Under each arm of a racing quadcopter two coloured lamps, 10 mm apart along the arm, must show marshals below one even strip of light. They sit on the underside of a circuit board about 2.7 mm above the outer face of the arm's plastic cover, centred over a window that measures 27 × 9 mm with 3 mm corners at that face and narrows to 26.4 × 8.4 mm through the 1.2 mm wall. The window leans 7 degrees along the arm, so when the craft stands the ground is 11 mm below its middle and 9.5 mm below its lower end; landings are on grass and dust, and 12,000 are needed a year.

Two lamps 2.7 mm above a flat window would show as two spots, so the light needs more distance. I let the diffuser stand 6.5 mm below the cover and hollow it from above. Its 1.2 mm floor is then 8 mm from the board. Its lower end still clears the ground by 3 mm.

A strip only 3.3 mm deep would still show two bright patches. Midway between the lamps, 5 mm aside and 4.8 mm down, its floor would get 2 × cos⁴ 46° = 0.47 of the light that one lamp throws right below it, and 1.2 mm of milky PC spreads light too little to fill that in. At 8 mm from the board the midway share is 2 × cos⁴ 32° = 1.03, against 1.15 right below a lamp, where the other one adds 0.15. The patches then merge into one strip that fades towards its ends.

The upper 1.2 mm fills the window. It tapers at the same 0.25 mm per millimetre and is 0.06 mm smaller, so it centres itself and leaves a thin, even gap for adhesive. The strip outside tapers by the same amount the other way. The widest outline thus lies at the cover's face, where the mould parts, and both halves release.

The side walls are 1.0 to 1.6 mm thick, close to the floor, so the part fills and cools evenly. The hollow is open above and needs no slide.

The model, in CadQuery:

```python
"""Arm diffuser."""

import math
import cadquery as cq

COVER_WALL = 1.2
DIFFUSER = (27, 9)
STRIP_H = 6.5  # deep enough for the light of both lamps to merge


def rounded(size, r, start, end, draft=0.0):
    """A rectangle with round corners drawn along Z, of that size at its start."""
    plane = cq.Plane(origin=(0, 0, start), xDir=(1, 0, 0), normal=(0, 0, end - start))
    section = cq.Sketch().rect(*size).vertices().fillet(r)
    return (
        cq.Workplane(plane)
        .placeSketch(section)
        .extrude(abs(end - start), taper=math.degrees(math.atan(draft)))
    )


def diffuser_room():
    return rounded([s - 2.8 for s in DIFFUSER], 1.6, COVER_WALL, COVER_WALL - STRIP_H, 0.15)


diffuser = (
    rounded([s - 0.06 for s in DIFFUSER], 2.97, 0, COVER_WALL, 0.25)
    .union(rounded([s - 0.06 for s in DIFFUSER], 2.97, 0, -STRIP_H, 0.25))
    .cut(diffuser_room())
)

result = diffuser
```
